Each arm of a toy robot is swung by a slotted lever, and this part drives the lever. It turns at 35 rpm and has to swing the lever 15 degrees to either side. x is measured outward along its axis, in mm from the toy's middle.

The case's wall ends at x 10.3. Out of it comes a 2 mm shaft, knurled, which steps down from 2.5 mm at x 10.5 and ends at x 13.6. The lever is an acetal plate from x 14.1 to 16.3. It pivots 11.5 mm away from the shaft's axis. Its slot is 2.7 mm wide and points at the pivot. A 9 mm washer on that pivot leaves 7 mm of radius free round the shaft.

When a child holds the arm, the lever resists with 45 mN m before a clutch slips. Two per toy make 200,000 a year. It is greased once.

A swing of 15 degrees at 11.5 mm asks for a throw of 11.5 × sin 15° = 3 mm. That sets the pin, and the rest is a disc to carry it.

With the arm held, the pin pushes hardest when it is nearest the pivot: 45 / 8.5 = 5.3 N. The 2.4 mm pin stands out 1.4 mm to the lever's middle, so it bends with 7.4 N mm, or 5.5 MPa. It has 0.3 mm of play in the slot, and ends 0.2 mm beyond the lever.

I mould it in acetal, which grips a knurl. On the lever's acetal it wears faster than on another plastic and can squeak, so the slot must get its grease. The round pin touches the slot's flat side along a line 2.2 mm long. With 1600 MPa for the joint stiffness of acetal on acetal, 5.3 N presses there with √(5.3 / 2.2 × 1600 / (π × 1.2)) = 32 MPa, half of acetal's yield. The pin's outer side rubs at (3 + 1.2) × 3.67 = 15 mm/s at most. The disc is 2 mm thick and 9.2 mm across, enough to surround the pin's foot and well inside the free 7 mm radius. A hub behind it lengthens the bore to 3.3 mm for the press fit and ends at the shaft's step, 0.2 mm off the case. The disc's face stays 0.3 mm from the lever.

The model, in OpenSCAD:

```openscad
// Crank. z is the distance from the robot's middle.

$fn = 96;

PLAY = 0.2;
SHAFT_D = 2;
TIGHT = 0.02;
HUB_WALL = 1.2;
CHAMFER = 0.3;
STEP = 0.25;
HUB_R = SHAFT_D / 2 + HUB_WALL;
CASE_NARROW = 10.3;
THROW = 3;
CRANK_PIN_D = 2.4;
LEVER_X = 14.1;
LEVER_T = 2.2;

eps = 0.01;

back = CASE_NARROW + PLAY;
face = LEVER_X - 0.3;

// A round post, d across, from start to end.
module pin(d, start, end, at = [0, 0]) {
    translate([at[0], at[1], start])
        cylinder(d = d, h = end - start);
}

// The bore for a knurled shaft, led in at both ends.
module press_bore(low, high, d = SHAFT_D) {
    r = (d - TIGHT) / 2;
    rotate_extrude()
        polygon([
            [0, low - eps],
            [r + STEP, low - eps],
            [r + STEP, low],
            [r, low + CHAMFER],
            [r, high - CHAMFER],
            [r + STEP, high],
            [r + STEP, high + eps],
            [0, high + eps]
        ]);
}

module crank() {
    difference() {
        union() {
            pin(2 * THROW + CRANK_PIN_D + 0.8, face - 2, face);
            pin(2 * HUB_R, back, face - 2 + eps);
            pin(CRANK_PIN_D, face - eps, LEVER_X + LEVER_T + 0.2, [THROW, 0]);
        }
        press_bore(back, face);
    }
}

crank();
```
